- Link between elbow and first wrist joint of a collaborative arm; supply and signal wires run inside.
- Datum: the elbow axis, and a plane square to it. The elbow's output ends 2 mm behind this plane; its threads and the seal lie in front.
- Elbow output: 95.96 mm spigot, twelve radial M4 threads 4 mm from the plane, four 4 mm dowels on an 88 mm circle. The elbow housing turns round this joint with a 110.6 mm bore; a rotary seal sits 10.5 mm from the plane.
- Wrist axis: parallel, 357 mm away. The shoulder of its neck is at 309 mm, the floor of its bore at 311 and its screws at 305, all centred 45 mm behind the plane: bore 68, lip 80 mm outside that reaches back to 296 mm, with an O-ring at 298.5, eight radial M3 screws, four 2 mm dowels on a 63 mm circle.
- The root's far end takes a cover with three M3 screws on an 82 mm circle; hands must reach in there to tie the wires.
- Two opposite 5 mm pins at 180 mm locate a cover.
- At each end an elastic ring, 8 mm wide, lies over the radial screws and seals them: from the plane to 8 mm in front of it, and from 301 to 309 mm at the wrist.
- Elbow torque: 204 N m peak, 270 in hard braking.
- IP54; 600 a year.

The link has to be hollow, bend through a right angle at the root and end in two accurate seams. At 600 a year I sand cast it in A356 over a core, mill only the elbow, cover and wrist ends, and paint the rest.

The root is a 120 mm barrel. An oval flare leads from it into a round tube, 84 mm across, then 76 at 200 mm and 86 at the wrist. Walls are 4.5 mm. At the narrowest, 270,000 N mm / 17,070 mm³ = 16 MPa; even tripled beside the pin holes that is under 50.

At the wrist the wall swells to 7.5 mm for the M3 threads. The skirt that slides over the O-ring opens with a 20° lead-in, rounded at its edges, so the ring isn't cut.

The root's end wall is 8 mm thick for the cover's threads, with a 60 mm opening for tying the wires. A thread beside it, and one in the wrist spigot, take posts for the ties.

CAD program (build123d, mm):

```python
"""Forearm."""

import math
from dataclasses import dataclass
from functools import cache
from build123d import *

FOREARM = 357
WRIST_OFFSET = 116
PITCH = {2: 0.4, 2.5: 0.45, 3: 0.5, 4: 0.7, 5: 0.8, 6: 1, 8: 1.25}
CONE_HEAD = {3: 5.6, 4: 7.5}  # DIN 965
PILOT_PLAY = 0.04
PRESS = 0.04
LEAD_IN = 0.5
BAND = 8  # width of the elastic ring over the screws at each end
LIP, LIP_SEAT = 13, 2  # a neck's lip beyond its shoulder, and its bore's floor behind it
LIP_GAP = 0.3  # between the lip and the next housing's mouth
GROOVE_AT, GROOVE_WIDTH, GROOVE_DEPTH = 10.5, 2.5, 1.15  # on the lip: a sprung PTFE lip seal where the seam turns, else an O-ring
RING_LEAD_IN, RING_LEAD_ANGLE, RING_LEAD_EDGE = 1.5, 20, 0.3  # in the bore that squeezes the O-ring, ISO 3601-2: length, slope, radius of its edges
RING_LEAD_FLARE = RING_LEAD_IN * math.tan(math.radians(RING_LEAD_ANGLE))
DOWELS = 4
DOWEL_SLIP = 0.07
CAP_BOSS = 8.4
ROUND, SQUARISH = math.sqrt(0.5), 1.2  # fullness of a conic quarter: a circle, and the caps' faces
STOCK = 1.5  # on cast faces that are machined
SPIGOT = 2
REAR_PLATE = 5
SEAL_SEAT = 6
BOARD = 1.6
MOUNT = 3
PILLAR_ANGLE = 90
MAGNET_RING = 2
SENSOR_GAP = 1.4
CLIP_ROOM = 2.5
TUBE_NUT = 3
MOTOR_POLE = 2  # length of a pole on the motor's magnet ring, as the AS5304 reads it


@dataclass(frozen=True)
class JointSize:
    """Diameters and lengths of one size of joint, and the stations along its axis that follow from them."""

    name: str
    d: float  # barrel and neck
    front: float  # from the neck's axis to the barrel's mouth
    neck: float  # from the barrel's axis to the neck's shoulder
    seam: float  # where the cap's slanted seam crosses the axis
    top: float
    face: float  # the cap's rounded square
    dish: float
    wall: float
    screw: float
    screws: int
    dowel: float
    socket_d: float  # the neck's bore, which takes an output flange
    ledge: float  # width of that bore's floor
    ledge_depth: float
    gear_d: float
    gear_circle: float
    race_d: float  # between the rings of the crossed roller bearing
    race: float
    brim: float
    spline_d: float
    spline: float
    spline_circle: float
    teeth_d: float
    plate: float
    stator_d: float
    stator_bore: float
    stack: float
    winding: float
    rotor_bore: float
    bearing: tuple  # bore, outside, width
    seal_d: float
    seal: float
    nose_seal: tuple  # bore, outside, width
    circlip: tuple  # groove, thickness
    flats: float  # on both ends of the shaft
    shaft_bore: float
    tube: tuple  # outside, bore
    tube_bearing: tuple
    guard_bore: float  # a little under the bus that it grips
    rear_circle: float
    brake_d: float
    brake: float
    brake_screw: float
    pillar_circle: float
    post: float  # across the flats of the lower pillars
    mount_d: float
    board_gap: float  # from the mount to the drive board
    tracks: tuple  # outside and bore of the motor's magnet ring, outside of the output's

    r = property(lambda j: j.d / 2)
    shoulder_z = property(lambda j: -j.front - BAND)  # the next link's shoulder
    output_z = property(lambda j: 1 - j.front)
    race_z = property(lambda j: j.output_z + j.spline)
    brim_z = property(lambda j: j.race_z + j.race)
    plate_z = property(lambda j: j.brim_z + j.brim)
    seat_z = property(lambda j: j.plate_z + j.plate)
    stack_z = property(lambda j: j.seat_z + SPIGOT + 1 + j.winding)
    rear_z = property(lambda j: j.stack_z + j.stack + j.winding + 1 + SPIGOT)
    front_bearing_z = property(lambda j: j.seat_z + SPIGOT - j.bearing[2])
    spring_z = property(lambda j: j.rear_z + 1)
    rear_bearing_z = property(lambda j: j.spring_z - j.bearing[2])
    seal_z = property(lambda j: j.front_bearing_z - SEAL_SEAT)
    brake_z = property(lambda j: j.rear_z + REAR_PLATE)
    shaft_end_z = property(lambda j: j.brake_z + j.brake + 5)
    track_z = property(lambda j: j.shaft_end_z + 2 + MAGNET_RING)
    encoder_z = property(lambda j: j.track_z + SENSOR_GAP)
    mount_z = property(lambda j: j.encoder_z + BOARD)
    nut_z = property(lambda j: j.mount_z + MOUNT)
    tube_bearing_z = property(lambda j: j.nut_z - j.tube_bearing[2])
    drive_z = property(lambda j: j.nut_z + j.board_gap)
    boss_z = property(lambda j: j.top - CAP_BOSS)
    web_z = property(lambda j: j.output_z - 5)
    flange_z = property(lambda j: j.shoulder_z - LIP_SEAT)
    mouth_d = property(lambda j: j.gear_d + 2 * LIP_GAP)
    rear_bore = property(lambda j: j.stator_d - 3)
    rear_d = property(lambda j: j.rear_circle + 9)
    lead_circle = property(lambda j: j.stator_d - 9)
    lead_hole = property(lambda j: 2.5 * j.screw)
    brake_circle = property(lambda j: j.brake_d - 2.5 * j.brake_screw)
    brim_bore = property(lambda j: j.race_d - 4)
    plug_bore = property(lambda j: j.socket_d - 5 * j.screw)
    nose_d = property(lambda j: j.bearing[0] - 1)
    nose_z = property(lambda j: (j.output_z + 3, j.race_z + 4))
    nose_seal_z = property(lambda j: j.nose_z[0] - CLIP_ROOM - j.nose_seal[2])
    tip_z = property(lambda j: j.nose_seal_z - 0.8)
    tube_seat_z = property(lambda j: j.tip_z - 0.7)
    hub_z = property(lambda j: j.brake_z + j.brake - 8)
    tube_end_z = property(lambda j: j.nut_z + TUBE_NUT)
    seam_screw = property(lambda j: 2 * j.screw + 4)  # lengths of the screws
    gear_screw = property(lambda j: 10 * j.screw)
    output_screw = property(lambda j: 5 * j.screw + 5)
    board_d = property(lambda j: j.pillar_circle + 10)
    encoder_d = property(lambda j: j.tracks[0] + 13)
    pole_circle = property(lambda j: sum(j.tracks[:2]) / 2)
    poles = property(lambda j: round(math.pi * j.pole_circle / MOTOR_POLE))


LARGE = JointSize("Large", d=120, front=63, neck=70, seam=42, top=83, face=102, dish=68, wall=5, screw=4, screws=12, dowel=4,
                  socket_d=96, ledge=8, ledge_depth=12, gear_d=110, gear_circle=102, race_d=90, race=22, brim=3, spline_d=86, spline=10,
                  spline_circle=77, teeth_d=64, plate=5, stator_d=85, stator_bore=53, stack=18, winding=5, rotor_bore=32,
                  bearing=(25, 37, 7), seal_d=32, seal=4, nose_seal=(22, 28, 4), circlip=(21, 1.2), flats=22.5, shaft_bore=19,
                  tube=(17, 12), tube_bearing=(15, 21, 4), guard_bore=3.5, rear_circle=93, brake_d=71, brake=19, brake_screw=3,
                  pillar_circle=82, post=8, mount_d=78, board_gap=6, tracks=(50, 42, 34.5))
SMALL = JointSize("Small", d=86, front=60, neck=48, seam=36, top=91, face=75, dish=40, wall=4, screw=3, screws=8, dowel=2,
                  socket_d=68, ledge=5, ledge_depth=8.5, gear_d=80, gear_circle=74, race_d=64, race=16, brim=2.5, spline_d=61, spline=8,
                  spline_circle=54, teeth_d=44, plate=4.5, stator_d=50, stator_bore=31, stack=14, winding=4, rotor_bore=21,
                  bearing=(17, 26, 5), seal_d=23, seal=3, nose_seal=(14, 20, 3), circlip=(13.4, 1), flats=15, shaft_bore=12,
                  tube=(11, 7), tube_bearing=(10, 15, 4), guard_bore=2.6, rear_circle=58, brake_d=38, brake=14, brake_screw=2,
                  pillar_circle=56, post=6, mount_d=56, board_gap=16, tracks=(44, 38, 30))
ARM_WALL = 4.5
FOREARM_ROWS = [(70, 84), (200, 76), (FOREARM - SMALL.neck - BAND, SMALL.d)]  # under the sleeve
FLARE_ROWS = [(8, 116), (30, 109), (50, 96), FOREARM_ROWS[0]]  # height of the neck that leaves the root
ROOT_LENGTH, ROOT_FACE, ROOT_END_WALL, ROOT_OPENING = 96, 110, 8, 60
TIE_POST_AT = 36
FOREARM_AXIS = WRIST_OFFSET + LARGE.shoulder_z  # behind the root's shoulder
SLEEVE_KEY = (5, 10)
SLEEVE_KEY_AT = 180


def polar(radius, angle):
    return Vector(radius * math.cos(math.radians(angle)), radius * math.sin(math.radians(angle)))


FOREARM_LINE = Plane((0, 0, -FOREARM_AXIS), (0, 0, -1), (1, 0, 0))  # in the forearm: z from the elbow toward the wrist
CUT = Mode.SUBTRACT


def chamfered(profile):
    """The corners of a closed profile of (r, z), or (r, z, chamfer)."""
    corners = []
    for before, (r, z, *chamfer), after in zip([profile[-1], *profile], profile, [*profile[1:], profile[0]]):
        ways = [(Vector(*other[:2]) - Vector(r, z)).normalized() * chamfer[0] for other in (before, after)] if chamfer else [Vector()]
        corners += [(r + way.X, z + way.Y) for way in ways]
    return corners


def turn(profile, on=Plane.XY, mode=Mode.ADD, radius=0):
    """Revolves a profile about a plane's z; radius rounds its corners off the axis."""
    with BuildSketch(Plane(on.origin, on.x_dir, -on.y_dir)) as section:
        with BuildLine():
            Polyline(chamfered(profile), close=True)
        make_face()
        if radius:
            fillet([v for v in section.vertices() if v.X > 0], radius)
    revolve(section.sketch, Axis(on.origin, on.z_dir), mode=mode)


def ring(outside, bore, z0, z1, on=Plane.XY, mode=Mode.ADD):
    turn([(bore / 2, z0), (outside / 2, z0), (outside / 2, z1), (bore / 2, z1)], on, mode)


def facing(z, way=1):
    """The plane at z that looks up or down."""
    return Plane((0, 0, z), (1, 0, 0), (0, 0, way))


def spots(on, points):
    return [Plane(on.from_local_coords(Vector(*point)), on.x_dir, on.z_dir) for point in points]


def circle_of(on, d, count, start=0):
    return spots(on, [polar(d / 2, start + 360 * k / count) for k in range(count)])


def round_about(on, d, z, count):
    """Planes that look outward from a cylinder, half a step off its x."""
    ways = [on.from_local_coords(polar(1, 360 * (k + 0.5) / count)) - on.origin for k in range(count)]
    return [Plane(on.offset(z).origin + way * d / 2, on.z_dir, way) for way in ways]


@dataclass
class Holes:
    """Like holes, each under a plane that looks out of the piece."""

    places: list
    d: float
    depth: float
    kind: str = "drill"  # or tap, ream
    through: bool = False
    counterbore: tuple = None  # diameter, depth
    fine: float = None  # pitch, if not that of the coarse metric thread
    cone: bool = False  # the counterbore ends in a 90 degree seat

    pitch = property(lambda h: h.fine or PITCH[h.d])
    drill_d = property(lambda h: h.d if h.kind == "drill" else round(h.d - (h.pitch if h.kind == "tap" else 0.2 if h.d < 13 else 0.5) + 0.001, 1))
    drill_depth = property(lambda h: h.depth + (0 if h.through or h.kind == "drill" else 1 if h.kind == "ream" else 3 * h.pitch))
    seats = property(lambda h: [p.offset(-h.counterbore[1] if h.counterbore else 0).location for p in h.places])


def drill(table):
    """Cuts a table of holes; a blind thread or reamed hole has its drilled run-out and point."""
    cutters = []
    for h in table.values():
        steps = [(h.d / 2, 0.5), (h.d / 2, -h.depth)]
        if h.counterbore:
            steps[:1] = [(h.counterbore[0] / 2, 3), (h.counterbore[0] / 2, -h.counterbore[1]), (h.d / 2, -h.counterbore[1] - h.cone * (h.counterbore[0] - h.d) / 2)]
        if h.drill_depth > h.depth:
            steps += [(h.drill_d / 2, -h.depth), (h.drill_d / 2, -h.drill_depth)]
        with BuildPart(mode=Mode.PRIVATE) as cutter:
            turn([(0, steps[0][1]), *steps, (0, -h.drill_depth - (0 if h.through else 0.18 * h.drill_d))])
        cutters += [place * cutter.part for place in h.places]
    add(cutters, mode=CUT)


def quarters(across, z, slope=0):
    """Corner points of the four conic quarters of a circle or rounded square."""
    a = across / 2
    return [[(x, y, z + slope * x) for x, y in ((u * a, 0), (u * a, v * a), (0, v * a))] for u in (1, -1) for v in (1, -1)]


def rounded_square(across, z=0, slope=0, fullness=SQUARISH):
    return Face(Wire([Edge.make_bezier(*quarter, weights=[1, fullness, 1]) for quarter in quarters(across, z, slope)]))


def blended(*spans):
    """A solid along z. Each span runs from its first row (across, z, slope, fullness) to its last, guided by one between."""
    faces = [rounded_square(*spans[0][0]), rounded_square(*spans[-1][-1])]
    for rows in spans:
        faces += [Face.make_bezier_surface(list(net), [[1, row[3], 1] for row in rows]) for net in zip(*(quarters(*row[:3]) for row in rows))]
    return Solid(Shell(faces)).fix()


def crown(d, z0, across, z1, slope=0, edge=0, fullness=ROUND, dome=None):
    """A barrel's end: from a circle, which may be cut on a slant, to a rounded square with a round edge, and a dome (across, height)."""
    brow, face = (across, z1 - edge, 0, SQUARISH), (across - 2 * edge, z1, 0, SQUARISH)
    spans = [[(d, z0, slope, fullness), (d + (across - d) / 4, (z0 + z1 - edge) / 2, slope / 2, fullness + (SQUARISH - fullness) / 6), brow]]
    if edge:
        spans.append([brow, (across - edge / 3, z1, 0, SQUARISH), face])
    if dome:
        foot = (dome[0], z1 + dome[1] / 3, 0, ROUND)
        spans += [[face, foot], [foot, (dome[0] / 2, z1 + dome[1], 0, ROUND), (2, z1 + dome[1], 0, ROUND)]]
    return blended(*spans)


def waisted(rows, less=0, on=Plane.XY):
    """A round body through rows of (z, diameter), thinner by less on each side."""
    points = [(d / 2 - less, z) for z, d in rows]
    with BuildPart() as body:
        with BuildSketch(Plane(on.origin, on.x_dir, -on.y_dir)):
            with BuildLine():
                Spline(points)
                Polyline(points[-1], (0, rows[-1][0]), (0, rows[0][0]), points[0])
            make_face()
        revolve(axis=Axis(on.origin, on.z_dir))
    return body.part


def radius_at(rows, z):
    return Edge.make_spline([Vector(d / 2, station) for station, d in rows]).find_intersection_points(Axis((0, z, 0), (1, 0, 0)))[0].X


def forearm_skin(less=0):
    """The root, about the elbow's axis z, and the tube that flares out of it along x."""
    with BuildPart() as body:
        add(crown(LARGE.d - 2 * less, 0, ROOT_FACE - 2 * less, -ROOT_LENGTH))
        for along, height in FLARE_ROWS:
            with BuildSketch(FOREARM_LINE.offset(along)):
                Circle(FOREARM_ROWS[0][1] / 2 - less)
                if height > FOREARM_ROWS[0][1]:
                    scale(by=(1, (height - 2 * less) / (FOREARM_ROWS[0][1] - 2 * less), 1))
        loft()
        add(waisted(FOREARM_ROWS, less, FOREARM_LINE))
    return body.part


def dowel_spots(j, on):
    return circle_of(on.offset(-LIP_SEAT), j.socket_d - j.ledge, DOWELS, 90 / j.screws)


def add_socket(j, on):
    r = j.gear_d / 2
    turn([(0, -1), (r, -1), (r, LIP, LEAD_IN), (0, LIP)], on)
    ring(j.d, j.gear_d - 2 * GROOVE_DEPTH, GROOVE_AT - GROOVE_WIDTH / 2, GROOVE_AT + GROOVE_WIDTH / 2, on, CUT)
    turn([(0, -LIP_SEAT), (j.socket_d / 2, -LIP_SEAT), (j.socket_d / 2, LIP - LEAD_IN), (j.socket_d / 2 + 2 * LEAD_IN, LIP + LEAD_IN), (0, LIP + LEAD_IN)], on, CUT)


def socket_holes(j, on):
    return {"seam screws": Holes(round_about(on, j.gear_d, BAND / 2, j.screws), j.screw + 0.2, (j.gear_d - j.socket_d) / 2 + 0.5, through=True,
                                 counterbore=(CONE_HEAD[j.screw] + 0.2, j.screw), cone=True),
            "seam dowels": Holes(dowel_spots(j, on), j.dowel + DOWEL_SLIP, 1.5 * j.dowel + 0.5, "ream")}


def add_plug(j, on):
    """A spigot, and round it the skirt that slides over the lip's O-ring."""
    r, bore, mouth = (j.socket_d - PILOT_PLAY) / 2, j.mouth_d / 2, j.mouth_d / 2 + RING_LEAD_FLARE
    turn([(0, 0), (mouth + 1, 0), (mouth + 1, BAND), (mouth, BAND), (bore, BAND + RING_LEAD_IN), (bore, LIP), (0, LIP)], on, CUT, RING_LEAD_EDGE)
    ring(j.mouth_d, 0, 0, LIP + 0.5, on, CUT)
    turn([(0, -LIP_SEAT), (r, -LIP_SEAT, LEAD_IN), (r, LIP + 1), (0, LIP + 1)], on)


def plug_holes(j, on, through=True, end=""):
    depth = (j.socket_d - j.plug_bore) / 2 + 0.5
    return {f"seam screws{end}": Holes(round_about(on, j.socket_d, BAND / 2, j.screws), j.screw, depth, "tap", through),
            f"seam dowels{end}": Holes([spot.reverse() for spot in dowel_spots(j, on)], j.dowel, 1.5 * j.dowel, "ream")}


def end_post_holes(j, on, end=""):
    """A thread in a plug's wall, between two seam screws, for the post that the bus is tied to."""
    return {f"end post{end}": Holes(round_about(on, j.socket_d, BAND / 2, 1), 3, (j.socket_d - j.plug_bore) / 2 + 0.5, "tap", True)}


def core_socket(j, on):
    """Shapes a casting's room at a socket: the ledge stays, and the bore keeps its stock."""
    r, bore = j.socket_d / 2 - j.ledge, j.socket_d / 2 - STOCK
    turn([(r, -j.ledge_depth, 1), (j.r + 5, -j.ledge_depth), (j.r + 5, LIP), (r, LIP)], on, CUT)
    turn([(0, -LIP_SEAT - 2), (r, -LIP_SEAT - 2), (r, STOCK - LIP_SEAT), (bore, STOCK - LIP_SEAT, 1), (bore, LIP + 5), (0, LIP + 5)], on)


def core_plug(j, on):
    """Shapes a casting's room at a plug: the wall swells to take the threads."""
    r = j.plug_bore / 2
    turn([(r, 0), (j.r, 0), (j.r, LIP + 6 + (j.r - r) / 2), (r, LIP + 3, 2)], on, CUT)
    ring(j.plug_bore, 0, -LIP_SEAT - 5, BAND + 1, on)


FOREARM_END = FOREARM_LINE.offset(FOREARM - SMALL.neck).reverse()
ROOT_END = facing(-ROOT_LENGTH, -1)
TIE_POST_SPOT = spots(ROOT_END, [(TIE_POST_AT, 0)])[0]
KEY_SPOTS = round_about(Plane(FOREARM_LINE.location * Rot(Z=90)), 2 * radius_at(FOREARM_ROWS, SLEEVE_KEY_AT), SLEEVE_KEY_AT, 2)


@cache
def forearm_room():
    with BuildPart() as room:
        add(forearm_skin(ARM_WALL))
        core_socket(LARGE, Plane.XY)
        core_plug(SMALL, FOREARM_END)
        ring(LARGE.d + 10, 0, -ROOT_END_WALL, 1, ROOT_END, CUT)
        ring(ROOT_OPENING, 0, -ROOT_END_WALL - 1, 5, ROOT_END)
    return room.part


def forearm_holes():
    return {**socket_holes(LARGE, Plane.XY), **plug_holes(SMALL, FOREARM_END, end=" at the wrist"), **end_post_holes(SMALL, FOREARM_END),
            "cap screws": Holes(circle_of(ROOT_END, LARGE.pillar_circle, 3, PILLAR_ANGLE), 3, ROOT_END_WALL + 0.5, "tap", True),
            "sleeve keys": Holes(KEY_SPOTS, SLEEVE_KEY[0] - PRESS / 2, ARM_WALL + 0.5, "ream", True),
            "tie post": Holes([TIE_POST_SPOT], 3, ROOT_END_WALL + 0.5, "tap", True)}


with BuildPart() as arm:
    add(forearm_skin())
    add_socket(LARGE, Plane.XY)
    add_plug(SMALL, FOREARM_END)
    add(forearm_room(), mode=CUT)
    drill(forearm_holes())

result = arm.part
```
